A service door at the back of an indoor robot swings down on two hinge arms, pinned in one line. It is opened several times a day.

- The arms are plastic, 16 mm wide, centred 28 mm each side of the middle, with 5.5 mm bores.
- They turn between plastic cheeks with the same bore. The cheeks' outer faces lie 42 mm each side of the middle.
- A wall stands 6 mm outside each outer face. One of these walls has a 6.5 mm hole in line with the bores; the pin goes in through it. That wall is 25 mm thick.
- Cheeks and walls are one bracket, bonded into the robot's shell. On the hole's side the shell crosses the pin's line about 105 mm from the middle.
- Between the two inner cheeks 28 mm are free, with the same room for a fastener as at the walls.
- Between cheek and wall there is room for a fastener up to 10 mm across, put on from the side.
- The door weighs under 1 kg.
- The pin must not wander out, and must come out for repair without damage.
- No oil; damp cleaning cloths.
- 100 a year.

The load is trivial: 10 N on a 5 mm pin is about 0.5 MPa in shear. What matters is that the pin runs dry in plastic, doesn't rust, and stays put. I use 5 mm bright stainless bar, which gives 0.5 mm of play in the bores and needs no turning on its running surface.

Each arm has a pin of its own. A single pin through both would be 90 mm long, and couldn't come out for repair once the bracket is bonded in: it would have to slide 81 mm to free the second arm, and would meet the shell after about 60 mm.

A head would not pass the 6.5 mm entry hole, so both ends are alike, each with a groove for a 4 mm E-clip. The grooves are 4 mm across and 0.8 mm wide, and start 14.3 mm from the pin's own middle, 0.3 mm outside the cheeks. The clips, four in all, are 9 mm across and are pushed on from the side.

Each pin is 34 mm long. That leaves 1.9 mm of metal beyond each groove, 3 mm to the wall and 22 mm between the two pins. A 0.5 mm chamfer leads the far arm's pin through six bores in a row, two in the arms and four in the cheeks.

Both pins pass through the 6.5 mm hole. From its wall to the shell it is about 32 mm, so a pin meets the shell with only its last few millimetres still in the hole, whose 1.5 mm of play then lets it tip inward past the shell. The pin for the far arm goes in first and comes out last. It is longer than the 28 mm across a pair of cheeks, so pliers always find a piece of it to draw on.

The model, in build123d:

```python
"""Hinge pin, one for each of the door's two arms."""

from build123d import *

HINGE_PIN, HINGE_X = 5, 28
HINGE_END, E_CLIP, E_CLIP_SLOT = 42, (4, 9, 0.7), 0.8  # DIN 6799 4
CHEEK_FACE = HINGE_END - HINGE_X  # from the pin's own middle
HINGE_PIN_L, E_CLIP_X = 2 * CHEEK_FACE + 6, CHEEK_FACE + 0.3


def spun(*outline):
    """A solid of revolution about z, from (radius, height) corners."""
    return Solid.revolve(Face(Wire.make_polygon([(r, 0, z) for r, z in outline])), 360, Axis.Z)


r, end, groove = HINGE_PIN / 2, HINGE_PIN_L / 2, E_CLIP[0] / 2
half = [(r, E_CLIP_X), (groove, E_CLIP_X), (groove, E_CLIP_X + E_CLIP_SLOT), (r, E_CLIP_X + E_CLIP_SLOT), (r, end - 0.5), (r - 0.5, end), (0, end)]
with BuildPart() as pin:
    add(spun(*half, *[(u, -z) for u, z in half[::-1]]))

result = pin.part
```
